A small control board sits on the outside of a drone's leg bracket, in the path of rain and grit. It needs a cover.

Datum: the board's centre, on the bracket's face.

- Board: 60 × 17 mm, 1 mm thick, raised 0.3 mm on washers.
- Two M2 screws hold cover and board together, 26.5 mm to each side and 4.5 mm below centre. They are 12 mm long and need about 4 mm in the bracket.
- Two leads, 2.4 and 2 mm thick, leave at the short end on the right, seen from outside, 4 mm above centre and on centre, 3.3 mm off the face.
- A clip 12 mm across lies 20 mm below the board's centreline.
- The board senses a magnet in the bracket, so the cover must not disturb the field.
- The magnet travels behind the board in a slot through the bracket, 45 × 10 mm, centred 2 mm below the board's centre. The slot's far side is open to the weather.

There is no load beyond vibration. Make 300 a year.

At 300 a year a mould would hardly pay for such a small cover, so it is printed in nylon powder. PA12 is tough, and it leaves the magnet's field alone.

The outside is 64 × 21 × 8 mm with 1.3 mm walls, which leaves 0.7 mm round the board. Its lower edge stays 3.5 mm clear of the clip. The 8 mm height leaves the M2 × 12 screws their 4 mm in the bracket.

Two 5 mm posts reach from the roof down to the board's upper face, 1.3 mm above the bracket. The screws pass through them, so tightening clamps the board onto its washers and does not bend the roof. Above the board 5.4 mm is left for components.

One end has an opening 9 mm wide and 6 mm high, which takes both leads without pinching them. The outer top edge is rounded to 1.5 mm.

The cover keeps off direct rain and grit but does not keep water out. The leads fill only about 8 of the opening's 54 mm², and the bracket's slot is open behind the board. Without a drain, water that gets in would stand about 2 mm deep on the lower wall before it reached the slot, and the board's edge is only 0.7 mm above that wall. So the lower wall has a drain notch in the middle of the rim, 6 mm wide and 3 mm high. If it were only 3 mm wide, a drop could bridge it and hold that water back. Some water still clings in the 0.7 mm gap, so the board's designer is asked to have the board varnished on both sides and along its edges once its leads are soldered on.

The model, in CadQuery:

```python
"""Board cover."""

import cadquery as cq

CLEAR = {2: 2.4, 2.5: 2.9, 3: 3.4, 4: 4.5}
LEG_BOARD_HOLES = [(-26.5, -4.5), (26.5, -4.5)]
SMALL_BOARD_T = 1
WASHER_T = 0.3
LEG_COVER, LEG_COVER_WALL = (64, 21, 8), 1.3


def block(x, y, z):
    size = (abs(x[1] - x[0]), abs(y[1] - y[0]), abs(z[1] - z[0]))
    return cq.Workplane("XY").box(*size, centered=False).translate((min(x), min(y), min(z)))


long, wide, high = LEG_COVER
cover = (
    cq.Workplane("XY")
    .box(long, wide, high, centered=(True, True, False))
    .edges("|Z")
    .fillet(3)
    .faces(">Z")
    .edges()
    .fillet(1.5)
)
cavity = (
    cq.Workplane("XY")
    .box(
        long - 2 * LEG_COVER_WALL,
        wide - 2 * LEG_COVER_WALL,
        high - LEG_COVER_WALL,
        centered=(True, True, False),
    )
    .edges("|Z")
    .fillet(1.7)
)
posts = (
    cq.Workplane("XY", origin=(0, 0, WASHER_T + SMALL_BOARD_T))
    .pushPoints(LEG_BOARD_HOLES)
    .circle(2.5)
    .extrude(high - LEG_COVER_WALL - WASHER_T - SMALL_BOARD_T)
)
holes = cq.Workplane("XY").pushPoints(LEG_BOARD_HOLES).circle(CLEAR[2] / 2).extrude(high)

result = (
    cover.cut(cavity)
    .union(posts)
    .cut(holes)
    .cut(block((long / 2 - 3, long), (-2, 7), (0, 6)))  # way out for the leads
    .cut(block((-3, 3), (-wide, 3 - wide / 2), (0, 3)))  # drain in the lower wall, too wide for a drop to bridge
)
```
